Four of these keep the rotors' shaking out of a drone's stabilised camera. The camera unit weighs 65 to 75 g and hangs from a plate that rests on them. The rotors hover at 79 turns a second, so the unit should bounce on its mounts at less than 40 Hz, from -10 to 40 °C.

Set z = 0 at the top of the body's roof, which is 1.2 mm thick and has a 3 mm hole for each damper. The plate's underside is at z = 4.8; it is 1.0 mm thick and also has 3 mm holes, right above. The dampers stand on a 32 x 25 mm rectangle. They must go in by hand and stay in without other parts. Yearly quantity: 200,000.

Softness that hardly changes with cold points to silicone, here 30 Shore A, moulded in one piece.

A waist 2 mm thick and 3.2 mm long sets the stiffness. With a modulus near 1 MPa, 3.1 mm² over 3.2 mm gives about 1 N/mm, and the ends soften that to some 0.85. Four make 3.4 N/mm, so 65 to 75 g bounce at 34 to 36 Hz, under half the rotors' speed. The unit's weight squeezes each damper by only about 0.2 mm.

Flanges of 4.6 mm spread the load on roof and plate, and short cones lead from them to the waist. Beyond each flange a 3 mm neck fills the hole, as long as the sheet is thick. A 4.4 mm head holds it there; its end tapers to 2.6 mm, so it starts into the hole. The heads are only 1 mm long and the sheets 1.0 and 1.2 mm thick, so a head alone would leave no end at the far side to pull on, and a push just buckles the slim waist. Each head therefore has a tail 2.6 mm thick and 20 mm long to pull it through by, which is cut off flush once the head is through. Under the roof, the body's walls stand 5 mm from the holes, too near for fingers, and reach 8 to 13 mm down. A 10 mm tail would hardly show below them; 20 mm leaves at least 6 mm to hold.

The model, in build123d:

```python
"""Damper. A slim waist between two necks, 0.85 N/mm at 30 Shore A: on four of them the gimbal bounces at 36 Hz, under half the rotors' hover speed. z = 0 is the top of the recess's roof."""

from build123d import *

WALL = 1.2
RECESS_Z = 63
DAMPERS, PAN_PLATE_Z = (32, 25), 69
DAMPER_PLATE = (DAMPERS[0] + 8, DAMPERS[1] + 8, 1.0)
TAIL = 20  # each head is pulled through its hole by a tail, which is then cut off flush

gap = PAN_PLATE_Z - RECESS_Z - WALL
top = gap + DAMPER_PLATE[2]
with BuildPart() as damper:
    with BuildSketch(Plane.XZ):
        waist = [(2.3, 0), (2.3, 0.4), (1, 0.8), (1, gap - 0.8), (2.3, gap - 0.4), (2.3, gap)]
        Polygon((0, -WALL - 1 - TAIL), (1.3, -WALL - 1 - TAIL), (1.3, -WALL - 1), (2.2, -WALL), (1.5, -WALL), (1.5, 0), *waist, (1.5, gap), (1.5, top), (2.2, top), (1.3, top + 1), (1.3, top + 1 + TAIL), (0, top + 1 + TAIL), align=None)
    revolve(axis=Axis.Z)

result = damper.part
```
